- Flexible link between two steel tubes in a car's power steering return line. It keeps the movement of the steering gear, a few millimetres, out of the tubes.
- Datum: the tip of the first tube, looking along its axis. The second tube's tip lies 120 mm ahead and 124 mm to the side, and the line has turned 79° there.
- Both tubes: 10 mm outside, with an 11.2 mm bead that ends 5 mm from the tip. Each tube is straight for 28 mm or more.
- A 7 mm wide band, closed to 16.3 mm, sits 1 mm behind each bead, with 4 mm of this part beyond it.
- Oil at 17.2 bar, -40 to 120 °C. SAE J189 applies.
- Clear passage: 6.5 mm or more.
- Open room all round; 20,000 a year.

Movement calls for rubber, and 17.2 bar calls for a braid in it, so this is textile-braided CPE hose to J189, cut square from the reel. CPE is near its limit at both -40 and 120 °C, so samples need testing there.

The 9.5 mm bore stretches 5% over the 10 mm shank. The wall is 3.75 mm, and the band presses it to 3.15 mm, which makes the seal.

Each end covers 17 mm of tube: 5 mm of bead, 1 mm of gap, 7 mm of band and 4 mm beyond it. The curve between the tips is 194 mm long, so the cut length is 228 mm. The ends stay straight, for 30 and 35 mm, so that no bend starts under a band. A hose's limit is measured on the inside of the bend, and this hose allows 76 mm. A radius of 80 mm along the middle would leave 71.5 mm there, 4.5 mm too tight. So the tightest part of the curve has a 95.5 mm radius along its middle, which gives 87 mm on the inside, 11 mm more than the limit. The reserve is still to be checked with the gear at both ends of its movement.

The part in FreeCAD (millimetres):

```python
"""Short hose. The origin is the middle of its first end, 17 mm behind the first tube's tip, and Z looks along that tube."""

import FreeCAD as App
import Part
from FreeCAD import Vector

HOSE_D, HOSE_BORE = 17, 9.5  # free sizes: the rubber gives to the shank, the bead and the band
SHORT_HOSE = [(30, 0, 66, 95.5), (0, 15, 13, 232)], 35  # 87 on the inside of the tighter bend; the hose allows 76


def route(rows, last):
    """The centre line of a route that leaves the origin along Z and first bends toward X."""
    place, edges = App.Placement(), []
    for straight, turn, angle, radius in [*rows, (last, 0, 0, 0)]:
        if straight:
            end = place * App.Placement(Vector(0, 0, straight), App.Rotation())
            edges.append(Part.LineSegment(place.Base, end.Base).toShape())
            place = end
        place = place * App.Placement(Vector(), App.Rotation(Vector(0, 0, 1), turn))
        if angle:
            half, full = (
                place
                * App.Placement(Vector(radius, 0, 0), App.Rotation(Vector(0, 1, 0), a))
                * App.Placement(Vector(-radius, 0, 0), App.Rotation())
                for a in (angle / 2, angle)
            )
            edges.append(Part.Arc(place.Base, half.Base, full.Base).toShape())
            place = full
    return Part.Wire(edges)


path = SHORT_HOSE
outside = HOSE_D
bore = HOSE_BORE

spine = route(*path)
outer, inner = (
    spine.makePipeShell([Part.Wire(Part.makeCircle(d / 2))], True, False)
    for d in (outside, bore)
)

result = outer.cut(inner)
Part.show(result)
```
